Crews fill a drone's 30 L spray tank from cans, in the field, with leaves and clods about. This part keeps the coarse dirt out; a fine filter follows further down.

- It hangs in the filler, whose bore is 138 mm, and rests on the flat lip around it.
- A cap closes over it. The cap's underside stands 2 mm above the lip, except in the middle 46 mm, where it dips and its breather reaches 8 mm below the lip. Its ring gasket seals on the lip from 149 mm diameter outward. Neither may be disturbed.
- The clear opening at the lip is at least 120 mm.
- It passes 30 L in a minute without overflowing.
- It lifts out by hand for rinsing, and stands up to crop chemicals.
- 1,000 a year.

A basket that simply rests on the lip needs no tools to lift out, but its rim and wall give a gloved hand nothing to hold: the rim lies flat on the lip, and the wall is smooth and tapered. So an upright fin stands on the unpierced middle of the floor, 30 mm wide, 40 mm high and 2.5 mm thick at its foot, with 1° of draft. Its top is 28 mm below the lip, clear of the cap's breather. PP resists the chemicals, and injection moulding makes rim, wall, sieve and fin in one shot.

The rim is 144 mm across and 1.6 mm thick, so it stays inside the gasket and 0.4 mm under the cap. The basket is 70 mm deep, 137 mm across at the top and 117 mm at the floor. That taper frees it from the mould and from the filler. The mouth is 134 mm clear.

Only the floor is pierced: 30 radial slots, 34 × 1.5 mm. They open along the mould's own direction, so no slides are needed; holes in the wall would want them. The slots total 1,530 mm². Under 50 mm of liquid the flow is about 0.6 × 1,530 mm² × 0.99 m/s = 0.9 L/s, against the 0.5 L/s asked, so a partly clogged floor still keeps up, provided that the tank's air can get out. With the cap off, the filler is the tank's only vent, and liquid covers the slots; a rim that closed the filler all round would make the basket back up and perhaps overflow. So the rim has eight notches, evenly spaced, 20 mm wide and cut in as far as the basket's wall; they too open along the mould's direction. The gap of 0.7 mm between wall and filler gives the air 8 × 20 × 0.7 = 112 mm². Even with the basket pushed to one side, the gap stays narrower than the slots, so no coarser dirt slips past. At 0.5 L/s the air leaves at 4.5 m/s, which holds back only about 5 mm of liquid.

The model, in CadQuery:

```python
"""Strainer."""

import math
import cadquery as cq

DRAFT = 1.5


def slope(angle):
    return math.tan(math.radians(angle))


def spun(profile):
    """Revolves corners (radius, z) about the Z axis."""
    return cq.Workplane("XZ").polyline(profile).close().revolve(360, (0, 0, 0), (0, 1, 0))


NECK_BORE = 138
STRAINER_DEPTH, STRAINER_WALL = 70, 1.6
RIM_NOTCHES, RIM_NOTCH_W = 8, 20
GRIP_W, GRIP_T, GRIP_H, GRIP_DRAFT = 30, 2.5, 40, 1


def strainer_profile(wall):
    r = NECK_BORE / 2 - 0.5
    return [(r - wall, STRAINER_WALL), (r - 10 - wall, wall - STRAINER_DEPTH), (0, wall - STRAINER_DEPTH), (0, STRAINER_WALL)]


rim_r = NECK_BORE / 2 + 3
rim = spun([(0, 0), (rim_r - STRAINER_WALL * slope(DRAFT), 0), (rim_r, STRAINER_WALL), (0, STRAINER_WALL)])

# notches let the tank's air out past the rim
notches = (
    cq.Workplane("XY")
    .polarArray(NECK_BORE / 2, 0, 360, RIM_NOTCHES)
    .rect(10, RIM_NOTCH_W)
    .extrude(STRAINER_WALL)
)

outside = spun(strainer_profile(0)).faces("<Z").edges().fillet(6)
inside = spun(strainer_profile(STRAINER_WALL)).faces("<Z").edges().fillet(6 - STRAINER_WALL)

slots = (
    cq.Workplane("XY", origin=(0, 0, -STRAINER_DEPTH))
    .polarArray(35, 0, 360, 30)
    .rect(34, 1.5)
    .extrude(STRAINER_WALL)
)

# a fin to lift it out by
grip = (
    cq.Workplane("XY", origin=(0, 0, STRAINER_WALL - STRAINER_DEPTH))
    .rect(GRIP_W, GRIP_T)
    .extrude(GRIP_H, taper=GRIP_DRAFT)
)

result = (
    rim.cut(notches)
    .union(outside)  # after the notches, so that they end at its round wall
    .cut(inside)
    .cut(slots)
    .union(grip)
)
```
